- Keeps a free-turning guide wheel on the neck of a pool cleaner. The owner takes it off by hand.
- Datum: the shoulder under the wheel.
- The wheel's hub is 6.5 mm high, with a 47 mm bore and 56 mm outside. It must stay free when the collar is tight.
- The neck has an outside thread, right-handed, trapezoidal, 46 x 3 mm, 1 mm deep, two turns from height 10.2, tapering 1.5 degrees a side upward. The neck ends at 17.8.
- A 40 mm pipe comes out of the neck and turns; don't touch it.
- Only light pushes from the wheel.
- Chlorine, sun, wet fingers.
- 50,000 a year.

If the collar tightened against the wheel, it would brake it. So it lands on the neck's end instead: its inside is 10.8 mm deep, which leaves its lower face at a height of 7 mm and gives the wheel 0.5 mm of play.

The thread sits in a thin sleeve, 1.4 mm at its mouth and 1.9 mm at the top, inside a separate outer skirt 59 mm across. When the core that forms the slot between them has left, the sleeve can swell by the 4 to 5% that it takes to strip a 1 mm thread. PP stands that, so the injection mould needs no unscrewing core. It must be a UV-stabilised grade, as plain PP turns brittle in the sun.

The top has a hole of 41 mm, which clears the pipe by 0.5 mm a side. The skirt gives the fingers a larger diameter than the sleeve would, with 16 shallow dimples that deepen toward the top. The upper edge is rounded by 2.2 mm.

CAD program (FreeCAD, mm):

```python
"""Wheel collar. Screws down tight on the end of the cleaner's neck, which leaves the wheel its end play.
Z = 0 is its lower face, 7 mm above the shoulder under the wheel. The _AT sizes count from further down the cleaner, where that shoulder is at 304."""

import math
import FreeCAD as App
import Part
from FreeCAD import Vector

DRAFT = 1                   # on faces that a mould half leaves
FLANK = 3                   # on the skirt's inside
PLAY = 0.25                 # a side, on running fits
SNUG = 0.1                  # a side, on locating fits
BREAK = 0.3                 # lead-in on thin walls
THREAD_DEPTH, THREAD_PLAY, THREAD_TAPER, THREAD_ANGLE, THREAD_GAP = 1, 0.2, 1.5, 30, 0.03
COLLAR_THREAD, COLLAR_PITCH, COLLAR_TURNS, COLLAR_THREAD_AT = 46, 3, 2, 314.2
PIPE_D = 40
FLUTE_R = 7
COLLAR_AT, COLLAR_R, COLLAR_H, COLLAR_WALL, DIMPLES, DIMPLE_DEPTH = 311, 29.5, 13, 2.2, 16, 1
SLEEVE_T = 1.4
COLLAR_DEEP = COLLAR_H - COLLAR_WALL
ORIGIN, AXIS = Vector(0, 0, 0), Vector(0, 0, 1)


def lean(length, angle=DRAFT):
    return length * math.tan(math.radians(angle))


def both_sides(corners):
    return [*corners, *((x, -y) for x, y in reversed(corners) if y)]


def outline(points):
    """A closed polygon on XZ; it is the half section (radius, height) of a round piece."""
    return Part.makePolygon([Vector(x, 0, z) for x, z in [*points, points[0]]])


def crest_radius(major, along):
    """Of an outside thread, so far along from its start."""
    return major / 2 - lean(along, THREAD_TAPER)


def collar_crest(at):
    return crest_radius(COLLAR_THREAD, at - COLLAR_THREAD_AT)


def thread(major, pitch, turns, start):
    """The ridge of a right-handed inside thread. It lies under its mate, on the flank that bears."""
    middle, half = crest_radius(major, pitch * turns / 2) - THREAD_DEPTH / 2, pitch / 4 - SNUG
    z = start - 2 * half - THREAD_GAP
    reach = THREAD_DEPTH / 2 + BREAK
    flank = [(middle - rise, half - lean(rise, THREAD_ANGLE)) for rise in (-reach - THREAD_PLAY, reach)]
    helix = Part.Wire(Part.makeHelix(pitch, pitch / 2, middle).Edges)
    half_turn = helix.makePipeShell([outline(both_sides(flank))], True, True)
    half_turns = [half_turn.rotated(ORIGIN, AXIS, 180 * k).translated(Vector(0, 0, z + k * pitch / 2))
                  for k in range(2 * turns)]
    ridge = half_turns[0].multiFuse(half_turns[1:])
    depth = THREAD_DEPTH - THREAD_PLAY
    low, high = -2 * pitch, (turns + 1) * pitch
    crest = Part.makeCone(crest_radius(major, low) - depth, crest_radius(major, high) - depth,
                          high - low, Vector(0, 0, start + low))
    return ridge.cut(crest)


mouth, end = (collar_crest(COLLAR_AT + z) + THREAD_PLAY for z in (BREAK, COLLAR_DEEP))
sleeve, skirt, bore = mouth + SLEEVE_T, COLLAR_R - COLLAR_WALL, PIPE_D / 2 + 2 * PLAY
section = outline([(bore, COLLAR_H), (bore + SNUG, COLLAR_DEEP), (end, COLLAR_DEEP), (mouth, BREAK), (mouth + BREAK, 0), (sleeve, 0),
                   (sleeve + lean(COLLAR_DEEP), COLLAR_DEEP), (skirt - lean(COLLAR_DEEP, FLANK), COLLAR_DEEP), (skirt, 0),
                   (COLLAR_R, 0), (COLLAR_R - lean(COLLAR_H), COLLAR_H)])
collar = Part.Face(section).revolve(ORIGIN, AXIS, 360)
collar = collar.rotated(ORIGIN, AXIS, 180)  # keeps the seam away from the thread's ends

top_edges = [e for e in collar.Edges if e.BoundBox.ZMin > COLLAR_H - 0.01]
collar = collar.makeFillet(COLLAR_WALL, [max(top_edges, key=lambda e: e.Length)])

dimple = Part.makeCone(FLUTE_R, FLUTE_R + DIMPLE_DEPTH, COLLAR_H, Vector(COLLAR_R + FLUTE_R + SNUG, 0, 0))
collar = collar.cut([dimple.rotated(ORIGIN, AXIS, (180 + 360 * k) / DIMPLES) for k in range(DIMPLES)])
collar = collar.fuse(thread(COLLAR_THREAD, COLLAR_PITCH, COLLAR_TURNS, COLLAR_THREAD_AT - COLLAR_AT))

result = collar
Part.show(result)
```
